Job: hold a hydraulic wheel motor out from the hull of a tracked carrier, on the drive wheel's axis.

Interfaces, measured outward from the hull's side plate:
- 0 mm: the plate, 10 mm thick, with a 100 mm hole for the motor's hose ports.
- 5 to 140 mm: the motor's body, up to 120 mm in diameter, which must pass inside.
- 130 mm: rear face of the motor's mounting ring, 200 mm outside and 125 mm inside, with six M12 threads right through it on a 172 mm circle.

Loads:
- At 260 mm: 5.9 kN up from the wheel and 9 kN rearward from the track.
- 1,200 N m of brake torque about the axis.

Mud and stones reach it. Two per machine, 24 a year.

Two neighbours bracket the diameter. The 120 mm motor must pass inside, and the ring's M12 threads begin 80 mm from the axis, so the outside must stay below that radius with room for a weld. Tube 140 x 5 fits: 5 mm clear round the motor, and 10 mm from tube to threads.

The wheel and track loads together make √(5.9² + 9²) = 10.8 kN on a 260 mm lever, or 2.8 kN m at the hull. With a section modulus of 69,100 mm³ that is 41 MPa in bending, and the brake adds 9 MPa in shear. S355 has ample reserve, and the large diameter spreads the moment over the side plate.

The length is the 130 mm between plate and ring. Both ends are sawn square, so the tube sets the ring parallel to the hull before welding. It is painted with the hull.

The part in FreeCAD (millimetres):

```python
"""Motor tube."""

import FreeCAD as App
import Part
from FreeCAD import Vector

TRACK_Y = 460
HULL_Y = 200
MOTOR_SEAT = -110
MOTOR_RING_T = 20
MOTOR_TUBE_D = 140
MOTOR_TUBE_WALL = 5

length = (MOTOR_SEAT - MOTOR_RING_T) - (HULL_Y - TRACK_Y)

outside = Part.makeCylinder(MOTOR_TUBE_D / 2, length)
bore = Part.makeCylinder(MOTOR_TUBE_D / 2 - MOTOR_TUBE_WALL, length + 2, Vector(0, 0, -1))

result = outside.cut(bore)
Part.show(result)
```
